This cover closes the right flank of an indoor floor cleaning robot, hides its drive wheel and gives a hand a place to lift; 1,500 are needed a year. Distances are in mm from the robot's centre plane (x, to the right), its middle (y, rearward) and the floor (z).

It is screwed from inside to a steel wall with its outer face at x 243, at y/z 20/274, 215/274, 60/360 and 215/360. The wheel, 165 in diameter, has its axle at y 48, z 82.5 and its outer face at x 263, and moves 10 up and down. Frame arms end at x 276 (y 136 to 156, z 48) and x 269.5 (y −24 to −4, z 167), to back the cover. Its front, top and rear edges lap over the robot's black body, whose half width is 270 at the floor and 238 at z 500. The bumper ends at y −103 and moves 4 rearward. Two people lift 70 kg, one hand each side, at y 160, z 326; there a frame bracket 50 long has its underside at z 341. Nothing may pass x 320.

The cover has to be a light curved skin that survives knocks, yet must not carry the robot. I mould it in PC-ABS with a 3 mm wall, pulled sideways.

Four bosses run inward to x 243, along the pull and with 0.6° of draft. Their 3.3 mm pilots take 4.2 mm thread-forming screws, so no screw shows outside.

The skirt passes outside the wheel and just outside the two frame arms. A push on it lands on steel before the skirt can rub the tyre. The front edge stops at y −98.7, which leaves 4.3 mm for the bumper's 4 mm.

The carrying pocket is about 100 × 24 mm and 30 deep, and opens outward by 2° so that it leaves the mould. It has to take four fingers, for half the robot's weight, 343 N: a length of 66 mm takes three, and a depth of 16 mm only their tips, which can slip.

Its roof presses on the frame bracket, so that this load goes into steel. At the bracket's tip, x 259, the roof's upper face is at z 340.92, 0.08 mm under the bracket. With 16 mm of depth and 3° it would stop 0.35 mm short, and the four screws would take the lift first. Mouldings and bent steel vary by more than 0.08 mm, so I ask the steel wall's designer for upright slots for the bracket's two M4 screws, with 1 mm of shift each way. The bracket is tapped for them, and can then be set down on the roof before they are tightened. At 2 N·m each screw clamps with about 2,500 N, so at a friction of 0.15 the two hold 750 N. Without the slots the four screws can still take the lift first.

The pocket passes through the steel wall, and its back lies at x 232.6, 3.6 mm clear of the tank inside. I ask the same designer to lengthen the wall's opening there from 86 to 110 mm. That leaves 2.6 mm at each end of the pocket, and 5 mm of steel before the next opening, which ends at y 100. A shallow groove outlines a panel on the flank.

The part in CadQuery (millimetres):

```python
"""Right cover. Here x runs to the robot's left, so the cover lies at negative x; y runs rearward and z up from the floor."""

import math
from functools import cache
import cadquery as cq

SIDES = (1, -1)
FAR = 400  # beyond the whole robot
PILOT = {2.9: 2.3, 4.2: 3.3, 4.8: 3.8}  # for thread-forming screws
WALL = 3  # of all covers
SEAM = 0.8
FULLNESS = 2.4  # of the nose in plan; 2 would be an ellipse
BASE_HALF_WIDTH, TUMBLEHOME, TUMBLEHOME_AT = 270, 32, 500  # the black body draws in toward the top
BASE_NOSE, NOSE_LEAN, WAIST_Z = 263, 50, 425
SPLAY = 0.012  # the flanks open toward the rear
CORNER_Y, CORNER_R = 220, 105
WHITE_PROUD, WHITE_LIP, WHITE_BEVEL, WHITE_NOSE = 8.5, 3.9, 24, 5  # the white covers stand off the black and bevel down to it
WHITE_EDGE = [(-300, 150), (-262, 151), (-226, 154), (-190, 159), (-150, 169), (-122, 179), (-100, 191), (-80, 212), (-68, 250), (-52, 305),
              (-36, 353), (-18, 388), (11, 414), (48, 437), (107, 456), (169, 472), (207, 478), (240, 474), (265, 462), (285, 438), (300, 392), (307, 300)]
SKIRT_EDGE = [(308, 60), (292, 42), (244, 38), (28, 27), (12, 34), (-14, 68), (-33, 85)]
HATCH_LINE = [(211, 413), (172, 415), (120, 402), (87, 371), (75, 333), (81, 287), (118, 225), (175, 161), (225, 119), (250, 113), (262, 150), (262, 270), (252, 380)]
GRIP_Y, GRIP_Z, GRIP, GRIP_DEPTH = 160, 326, (100, 24), 30  # takes four fingers; it passes through the steel wall
LEDGE_Z, LEDGE_HALF, BUMPER_END_Y, BUMPER_TRAVEL = 85, 290, -103, 4
BOSS_D, BOSS_DRAFT = 8, 0.6
DECK_HALF = 243
SIDE_BOSSES = [(20, 274), (215, 274), (60, 360), (215, 360)]


def boss(y, z, length, bore):
    """A drafted screw boss whose end lies at the deck's side; it runs along x into the wall."""
    slope = math.tan(math.radians(BOSS_DRAFT))
    mouth = bore / 2 + 6 * slope
    way = cq.Vector(1, 0, 0)
    pin = cq.Solid.makeCone(mouth, mouth - (length + 2) * slope, length + 2, cq.Vector(DECK_HALF - 1, y, z), way)
    return cq.Solid.makeCone(BOSS_D / 2, BOSS_D / 2 + length * slope, length, cq.Vector(DECK_HALF, y, z), way).cut(pin)


def eased(v, start, end):
    t = min(max((v - start) / (end - start), 0), 1)
    return t * t * (3 - 2 * t)


def half_width(z):
    return BASE_HALF_WIDTH - TUMBLEHOME * (z / TUMBLEHOME_AT) ** 1.8


def nose(z):
    return BASE_NOSE - NOSE_LEAN * (z / WAIST_Z) ** 2.1


def closed(edge, *corners):
    """The curve, closed by straight lines through the corners."""
    way = [edge.endPoint(), *corners, edge.startPoint()]
    return cq.Wire.assembleEdges([edge, *(cq.Edge.makeLine(a, b) for a, b in zip(way, way[1:]))])


def side_points(points):
    return [cq.Vector(0, y, z) for y, z in points]


@cache
def white_edge():
    return cq.Edge.makeSpline(side_points(WHITE_EDGE))


@cache
def white_edge_marks():
    points = [white_edge().positionAt(k / 90) for k in range(91)]
    return [(p.y, p.z) for p in points] + [(SKIRT_EDGE[0][0], 0)]


def white_stand(y, z):
    """How far the white covers stand off the black body."""
    marks, found = white_edge_marks(), []
    for (ay, az), (by, bz) in zip(marks, marks[1:]):
        t = min(max(((y - ay) * (by - ay) + (z - az) * (bz - az)) / ((by - ay) ** 2 + (bz - az) ** 2), 0), 1)
        found.append((math.hypot(y - ay - t * (by - ay), z - az - t * (bz - az)), (y - ay) * (bz - az) - (z - az) * (by - ay)))
    gap, side = min(found)
    share = math.copysign(gap, side) / WHITE_BEVEL
    return WHITE_LIP + (WHITE_PROUD - WHITE_LIP) * (math.tanh(2 * share) / 2 if share < 0 else min(share, 1))


def flank_x(y, z, stand):
    """Half the body's width at y and z, grown by stand."""
    wide = half_width(z) + stand + SPLAY * min(y, CORNER_Y)
    if y < 0:
        return wide * (1 - (-y / (nose(z) + stand + WHITE_NOSE)) ** FULLNESS) ** (1 / FULLNESS)
    return wide - CORNER_R - stand + math.sqrt((CORNER_R + stand) ** 2 - max(y - CORNER_Y, 0) ** 2)


@cache
def white_x(y, z):
    body = flank_x(y, z, white_stand(y, z))
    return body + (LEDGE_HALF - body) * (1 - eased(z, 90, 126)) * (1 - eased(y, -75, 5))  # the ledge runs out along the flank


def flank(wall):
    sections = []
    for z in range(16, 497, 10):
        points = []
        for y in (*range(-116, 225, 10), *range(233, 300, 9), 304, 310, 316):
            lean = math.hypot(1, (white_x(y, z + 2) - white_x(y, z - 2)) / 4, (white_x(y + 1, z) - white_x(y - 1, z)) / 2) if wall else 0
            points.append(cq.Vector(white_x(y, z) - wall * lean, y, z))
        edge = cq.Edge.makeSpline(points, parameters=[p.y for p in points])
        sections.append(closed(edge, cq.Vector(120 - wall, points[-1].y, z), cq.Vector(120 - wall, points[0].y, z)))
    return cq.Solid.makeLoft(sections)


def grip_pocket(grow):
    """The carrying pocket in the flank, grown by a wall."""
    floor = white_x(GRIP_Y, GRIP_Z) - GRIP_DEPTH - grow
    outline = cq.Sketch().rect(GRIP[0] - 2 + 2 * grow, GRIP[1] - 2 + 2 * grow).vertices().fillet(6 + grow)
    return (
        cq.Workplane("YZ", origin=(floor, GRIP_Y, GRIP_Z))
        .placeSketch(outline)
        .extrude(2 * GRIP_DEPTH, taper=-2)  # brings the roof up to just under the frame bracket
        .val()
    )


def side_outer():
    line = cq.Edge.makeSpline(side_points(HATCH_LINE), periodic=True)
    marks = [(line.positionAt(k / 40), line.tangentAt(k / 40)) for k in range(40)]
    outer, inner = [[(p.y + t.z * s * SEAM, p.z - t.y * s * SEAM) for p, t in marks] for s in SIDES]
    groove = (
        cq.Workplane("YZ", origin=(220, 0, 0))
        .spline(outer, periodic=True, makeWire=True)
        .spline(inner, periodic=True, makeWire=True)
        .extrude(80)
        .cut(flank(SEAM))
    )
    return flank(0).cut(groove.val(), grip_pocket(0))


def side_outline():
    start = BUMPER_END_Y + BUMPER_TRAVEL + 0.3
    edge = white_edge()
    first = min(range(1000), key=lambda k: abs(edge.positionAt(k / 1000).y - start - 1.8)) / 1000
    edge = edge.trim(edge.paramAt(first), edge.paramAt(1))
    outline = closed(edge, *side_points([*SKIRT_EDGE, (start, LEDGE_Z)]))
    return cq.Workplane("YZ").add(outline).toPending().extrude(FAR)


def side_room():
    bosses = [boss(y, z, 30, PILOT[4.2]) for y, z in SIDE_BOSSES]
    return flank(WALL).cut(grip_pocket(WALL), *bosses)


def make_left_cover():
    return (
        cq.Workplane(obj=side_outer())
        .intersect(side_outline(), clean=False)
        .cut(cq.Workplane(obj=side_room()), clean=False)
    )


result = make_left_cover().mirror("YZ").clean()
```
